In a torsion pendulum, the lower end of the spring rod is held by a chuck that stands on a 0.5 mm spring-steel diaphragm. This part goes under the diaphragm and clamps it to the chuck, whose flange is 44 mm across and 8 mm thick, with four 5.5 mm holes on a 34 mm circle; the diaphragm has the same holes and a 12 mm centre hole, through which the 10 mm rod end may pass. The joint must hold 1.5 N m about the rod's axis without slip. The diaphragm is held again at 100 mm diameter and must stay free to flex between; there is 40 mm of space below. Twenty a year, indoors.

A loose nut under each screw would pinch the thin diaphragm at four points. One plate clamps it all round and serves as all four nuts.

It is a ring of S235, 46 mm outside and 12 mm inside, laser-cut from 6 mm plate. The outside reaches 1 mm beyond the chuck's flange and leaves 27 mm of diaphragm free on each side. The bore matches the diaphragm's and clears the rod end by 1 mm all round.

Four M5 threads go right through on the 34 mm circle. Six millimetres gives 1.2 diameters of thread, plenty when 1.5 N m puts only 88 N of shear on the whole circle, carried by friction. Tumbling takes off the laser's burr, which could mark the diaphragm, and zinc keeps rust away.

The part in CadQuery (millimetres):

```python
"""Chuck plate."""

import cadquery as cq

CHUCK_D = 44
CHUCK_SCREWS = dict(radius=17, startAngle=45, angle=360, count=4)
CHUCK_SCREW_D = 5
ROD_END_D = 10
CLAMP_T = 6

plate = (
    cq.Workplane("XY")
    .circle(CHUCK_D / 2 + 1)
    .circle(ROD_END_D / 2 + 1)
    .extrude(CLAMP_T)
)

# chuck screws
screws = (
    cq.Workplane("XY")
    .polarArray(**CHUCK_SCREWS)
    .circle(CHUCK_SCREW_D / 2)
    .extrude(CLAMP_T)
)

result = plate.cut(screws)
```
